This is the plate round the toggle switch, on the outside of a stirrer's switch box. It spreads the switch's load over a 1 mm steel wall and must not turn with the nut.

Measure from the switch's axis. The threaded bush is 12 mm, in a 12.2 mm hole, and stands 6.5 mm out of the wall. A 0.5 mm washer and a nut, 14 mm across flats and 2.5 mm thick, go on top. The washer is 16.6 mm across, with two ears 8 mm wide along the keyway's line. The wall has two 3.4 mm square windows, centred 10.1 mm either side of the axis, on a line square to the bush's keyway. Behind the wall sits the switch's case, reaching 6 mm from the axis along that line. The box holds 120 V mains wiring. The rim of the box's cover stands proud of the wall 13.4 mm below the axis.

The toggle is pushed with 5 N, 17 mm out from the wall. It is wiped with 70% ethanol; we need 3,000 a year.

The wall's two windows offer a hold against turning, so the plate gets two prongs that enter them. Each is 3 mm wide, with 0.2 mm of play a side, and reaches 2 mm back, right through the 1 mm wall. Behind it they pass 4.1 mm clear of the switch's case.

The prongs are cut from the plate's own metal and turned in, each in an opening of 4.5 x 4.6 mm. Laser cutting and two small bends do this in 0.8 mm DC01 without a blanking tool. Only 1.1 mm of rim lies beyond each opening, too little for a press brake to hold, so a small bending die in a hand press turns the prongs down. Zinc plating is chosen for the wiping.

The openings lie over the wall's windows, and the eared washer stops short of them. Beside each prong it would leave a hole of 1.7 x 3.4 mm, straight into the mains box, and ethanol could run in. So the washer's designer is asked for a full disc, 26 mm across, with the thickness and bore unchanged. It covers both openings, whose corners lie 12.1 mm from the axis.

The plate's own disc is 26 mm across, which leaves 0.4 mm to the cover's rim. The bush has 0.1 mm of play in its hole and the plate 0.1 mm on the bush, so the disc can sit 0.2 mm low, which still leaves 0.2 mm. A disc of 26.5 mm would have only 0.15 mm to the rim, and could overlap it by 0.05 mm. The toggle's push tilts the switch with 5 x 17 = 85 N mm. At the plate's edge that is 85 / 13 = 6.5 N on the wall; under the nut alone, at 7 mm, it would be 12 N.

The bore is 12.2 mm, a loose fit on the bush. Plate, washer and nut stack to 3.8 mm of the bush's 6.5.

The model, in CadQuery, is of the plate alone and leaves out the washer.

```python
"""Switch plate."""

import cadquery as cq

PLATE_D = 26  # clears the cover's rim even at its lowest
PLATE_T = 0.8
PRONG_R, PRONG_ROOT, PRONG_W = 10.1, 11.9, 3
BUSH_D = 12

BEND_R = 1.5 * PLATE_T  # outside of the bend

plate = (
    cq.Workplane("XY")
    .circle(PLATE_D / 2)
    .circle(BUSH_D / 2 + 0.1)
    .pushPoints([(0, PRONG_ROOT - 4.5 / 2), (0, -PRONG_ROOT + 4.5 / 2)])
    .rect(4.6, 4.5)
    .extrude(PLATE_T)
)

# lanced prongs key it to the wall
prong = (
    cq.Workplane("YZ")
    .moveTo(PRONG_R, -2)
    .lineTo(PRONG_R, PLATE_T - BEND_R)
    .tangentArcPoint((BEND_R, BEND_R))
    .lineTo(PRONG_ROOT, PLATE_T)
    .lineTo(PRONG_ROOT, 0)
    .lineTo(PRONG_R + BEND_R, 0)
    .tangentArcPoint((PLATE_T - BEND_R, PLATE_T - BEND_R))
    .lineTo(PRONG_R + PLATE_T, -2)
    .close()
    .extrude(PRONG_W / 2, both=True)
)

result = plate.union(prong).union(prong.rotate((0, 0, 0), (0, 0, 1), 180))
```
